Lower half of a sealed inverter case on top of a servo motor. Positions: millimetres behind the mounting face, sideways (plus is left, seen from behind); heights above the shaft axis.

- Stands at height 72 on a 1 mm insulating sheet. M5 threads below at (48, ±37), (176, −35), (152, 35); 4 mm dowels at (58, 37), (166, −37).
- Wire ways, 16 mm, at (135, 0) and (178, 22), each sealed from below by a 20 × 2 mm O-ring.
- Power module 99 × 97, centred at (74.5, 0), base at height 82; M4 screws ±43 and ±42 from its centre; 30 W.
- Board posts: M3 at (160 and 192, ±46), height 82; M4 at (136, −45), height 88.6.
- Lid: height 90, from 17 to 209, 138 wide; M4 at (36, 110, 184; ±58).
- Rear air plate: M3 at ±57, height 84.5. It blows in air below height 79.
- Fan wires leave rearward at (22, height 85.6).
- IP65, 40 °C; 3,000 a year.

This part is case, heat sink and air duct in one, so it is die-cast in A380. Only joints, seats and holes are machined.

The underside is hollowed into a duct 105 mm wide and 7 mm deep, open at both ends. Fifteen fins at 6.5 mm pitch hang in it below the power module, where the 30 W arrives. Their tips stop 0.5 mm above the insulating sheet, so the motor's heat isn't conducted straight into them.

Bosses cross the duct to reach the motor: one round each wire way, with a flat face for the O-ring, and one at each screw and dowel. Two of the M5 screws lie under the power module. Their seats are sunk to height 75.5, so that a 1 mm sealing washer and a 5 mm head end 0.5 mm below it.

Six lugs reach in from the side walls for the lid's screws. The sides lean outward from 110 mm at the base to 138 mm at the lid.

The model, in CadQuery:

```python
"""Drive housing."""

import math
import cadquery as cq

PITCH = {3: 0.5, 4: 0.7, 5: 0.8, 8: 1.25}  # ISO coarse threads
CLEAR = {3: 3.4, 4: 4.5, 5: 5.5}  # clearance holes
STOCK = 0.5
DRAFT_IN = 3
DOWEL_IN = 6
DOWEL_SLIP = 4.1
FRAME = 142
HALF = FRAME / 2
PASSAGES = [(-135, 0), (-178, 22)]
PASSAGE_D = 16
BOARD_T = 1.6
BOSS_D = 10
DRIVE_FRONT, DRIVE_BACK, DRIVE_R = -17, -209, 10
SEAM = 90
DRIVE_W = 138
BELLY_W = 130
SEAT_W = 110
RIM, WALL, FLOOR, MODULE_Z = 4, 3, 81.2, 82
BARRIER_T = 1  # laminate between motor and drive
DRIVE_Z = HALF + BARRIER_T
DUCT_W, DUCT_ROOF, CHIMNEY_D, FOOT_D = 105, 79, 27, 14  # air duct under the floor
FIN_PITCH, FIN_T, FIN_GAP, FINS = 6.5, 2.4, 0.5, [((-117, -22), range(-4, 5)), ((-107, -68), (-7, -6, -5, 5, 6, 7))]  # ends and places; their tips stay off the barrier
GROMMET_AT, GROMMET_D = (22, 85.6), 5
MODULE = (99, 97, 12)
MODULE_X = -74.5
POWER_Z, SPACER = MODULE_Z + MODULE[2], 8
UPPER_Z = POWER_Z + BOARD_T + SPACER
EARTH_POST = (-136, -45)
EARTH_POST_L = 15
EARTH_Z = UPPER_Z - EARTH_POST_L


def mirrored(spots):
    return [(a, side * b) for a, b in spots for side in (-1, 1)]


def across(spots):
    return [(side * a, b) for a, b in spots for side in (-1, 1)]


DRIVE_SCREWS = [(-48, -37), (-48, 37), (-176, -35), (-152, 35)]
DRIVE_DOWELS = [(-58, 37), (-166, -37)]
LID_SCREWS = mirrored([(-36, 58), (-110, 58), (-184, 58)])
MODULE_SCREWS = mirrored([(MODULE_X - 43, 42), (MODULE_X + 43, 42)])
CONTROL_POSTS = mirrored([(-192, 46), (-160, 46)])
PLATE_LOWER = across([(57, 84.5)])
THREAD = {"shield": 11, "cover": 13, "drive": 12, "cap": 9, "lid": 9.7, "module": 7, "post": 7, "earth": 9.2, "plate": 7, "socket": 5.6, "stud": 11.5}  # depths


def prism(outline, start, end, draft=0):
    """An outline extruded from one level to another, narrowing by the draft."""
    feature = outline.extrude(abs(end - start), taper=draft)
    if end < start:
        feature = feature.mirror("XY")
    return feature.translate((0, 0, start))


def discs(spots, d):
    return cq.Workplane("XY").pushPoints(spots).circle(d / 2)


def tiles(spots, length, width, radius):
    tile = cq.Sketch().rect(length, width).vertices().fillet(radius)
    return cq.Workplane("XY").pushPoints(spots).placeSketch(tile)


def plan(back, front, width, back_r, front_r=None):
    """A rectangle from back to front, centred across, with rounded corners."""
    return (
        cq.Sketch()
        .push([((back + front) / 2, 0)])
        .rect(front - back, width)
        .reset()
        .vertices("<X")
        .fillet(back_r)
        .reset()
        .vertices(">X")
        .fillet(front_r or back_r)
        .reset()
    )


def holes(part, spots, d, start, end, on="XY"):
    tool = cq.Workplane(on).workplane(offset=start).pushPoints(spots).circle(d / 2).extrude(end - start)
    return part.cut(tool)


def tapped(part, spots, d, level, depth, on="XY"):
    """Blind threads, with the tap drill two pitches deeper; the sign of depth is their way."""
    core, floor = d - PITCH[d], level + depth + math.copysign(2 * PITCH[d], depth)
    part = holes(part, spots, d, level, level + depth, on)
    return holes(part, spots, core, level, floor, on)


CAST_BACK = DRIVE_BACK - 1.2  # the rear faces are milled flat
PLATE_BOSS = DRIVE_BACK + 11


def lid_bosses(foot, top):
    """Six lugs that reach in from the side walls."""
    width = BOSS_D - 1 + 2 * (top - foot) * math.tan(math.radians(DRAFT_IN))
    spots = [(x, y + math.copysign(BOSS_D, y)) for x, y in LID_SCREWS]
    outline = cq.Workplane("XY").pushPoints(spots).slot2D(2 * BOSS_D + width, width, 90)
    return prism(outline, foot, top, DRAFT_IN)


def drive_opening():
    return plan(DRIVE_BACK + RIM, DRIVE_FRONT - RIM, DRIVE_W - 2 * RIM, 2, DRIVE_R - RIM)


def drive_housing_casting():
    low, top, roof = DRIVE_Z - STOCK, SEAM + STOCK, DUCT_ROOF

    belly = plan(DRIVE_BACK + RIM + 0.5, DRIVE_FRONT - RIM - 0.6, BELLY_W - 2 * RIM, 2, DRIVE_R - RIM)
    room = (
        cq.Workplane("XY")
        .placeSketch(belly.moved(cq.Location((0, 0, FLOOR))), drive_opening().moved(cq.Location((0, 0, top))))
        .loft()
        .faces("<Z")
        .edges()
        .fillet(1)
        .cut(lid_bosses(FLOOR - 1, top))
        .cut(prism(tiles([(DRIVE_BACK, y) for y, _ in PLATE_LOWER], 2 * (PLATE_BOSS - DRIVE_BACK), 6.8, 2), FLOOR - 1, SEAM - 2, DRAFT_IN))
        .cut(prism(tiles([(MODULE_X, 0)], MODULE[0] + 2, MODULE[1] + 2, 3), FLOOR - 1, MODULE_Z + STOCK, 10))
        .cut(prism(discs(CONTROL_POSTS, BOSS_D), FLOOR - 1, MODULE_Z + STOCK, 10))
        .cut(prism(discs([EARTH_POST], BOSS_D), FLOOR - 1, EARTH_Z + STOCK, DRAFT_IN))
    )

    duct_plan = cq.Workplane("XY").placeSketch(plan(DRIVE_BACK - 10, DRIVE_FRONT + 10, DUCT_W, 3))
    duct = prism(duct_plan, low, roof, 4).faces(">Z").edges().fillet(1)
    for (back, front), places in FINS:
        fins = tiles([((back + front) / 2, k * FIN_PITCH) for k in places], front - back, FIN_T, 1)
        duct = duct.cut(prism(fins, roof + 0.5, DRIVE_Z + FIN_GAP, DRAFT_IN))
    for spots, d in ((PASSAGES, CHIMNEY_D), (DRIVE_SCREWS, FOOT_D), (DRIVE_DOWELS + MODULE_SCREWS, BOSS_D - 1), (CONTROL_POSTS, BOSS_D - 3)):
        duct = duct.cut(prism(discs(spots, d), roof + 0.5, low - 0.5, DRAFT_IN))
    duct = duct.cut(prism(discs([EARTH_POST], BOSS_D - 1), roof + 0.5, roof - WALL, DRAFT_IN))

    sections = []
    for k, (z, width) in enumerate(((top, DRIVE_W), (FLOOR, BELLY_W), (low, SEAT_W))):
        section = plan(CAST_BACK + 0.35 * k, DRIVE_FRONT - 0.6 * k, width, 1, DRIVE_R)
        sections.append(section.faces().val().outerWire().moved(cq.Location((0, 0, z))))
    return (
        cq.Workplane(obj=cq.Solid.makeLoft(sections))
        .cut(room)
        .cut(duct)
        .cut(prism(discs(PASSAGES, PASSAGE_D + 1.2), FLOOR, low, DRAFT_IN))
        .cut(prism(discs(DRIVE_SCREWS, 9.4), MODULE_Z + STOCK, DRIVE_SEAT + STOCK, 4))
        .cut(prism(discs(LID_SCREWS, 3.2), top, SEAM - 9, 2))
        .cut(prism(discs(MODULE_SCREWS, 3.2), MODULE_Z + STOCK, MODULE_Z - 8, 2))
        .cut(prism(discs([EARTH_POST], 3.2), EARTH_Z + STOCK, EARTH_Z - 9, 2))
        .cut(prism(discs(DRIVE_DOWELS, 3.4), low, DRIVE_Z + DOWEL_IN - STOCK, DRAFT_IN))
    )


DRIVE_SEAT = MODULE_Z - 6.5  # the heads lie below the power module

housing = drive_housing_casting()
housing = housing.intersect(prism(cq.Workplane("XY").placeSketch(plan(DRIVE_BACK, 0, 2 * FRAME, 1)), DRIVE_Z, SEAM))
housing = housing.cut(prism(tiles([(MODULE_X, 0)], MODULE[0] + 3, MODULE[1] + 3, 3), MODULE_Z, SEAM))
housing = holes(housing, CONTROL_POSTS, BOSS_D, MODULE_Z, SEAM)
housing = holes(housing, [EARTH_POST], BOSS_D, EARTH_Z, SEAM)
housing = holes(housing, DRIVE_SCREWS, CLEAR[5], DRIVE_Z, MODULE_Z)
housing = holes(housing, DRIVE_SCREWS, 10, DRIVE_SEAT, MODULE_Z)
housing = holes(housing, DRIVE_DOWELS, DOWEL_SLIP, DRIVE_Z, DRIVE_Z + DOWEL_IN)
housing = tapped(housing, LID_SCREWS, 4, SEAM, -THREAD["lid"])
housing = tapped(housing, MODULE_SCREWS, 4, MODULE_Z, -THREAD["module"])
housing = tapped(housing, [EARTH_POST], 4, EARTH_Z, -THREAD["earth"])
housing = tapped(housing, CONTROL_POSTS, 3, MODULE_Z, -THREAD["post"])
housing = tapped(housing, PLATE_LOWER, 3, DRIVE_BACK, THREAD["plate"], "YZ")
housing = holes(housing, [GROMMET_AT], GROMMET_D, DRIVE_BACK, PLATE_BOSS, "YZ")

result = housing
```
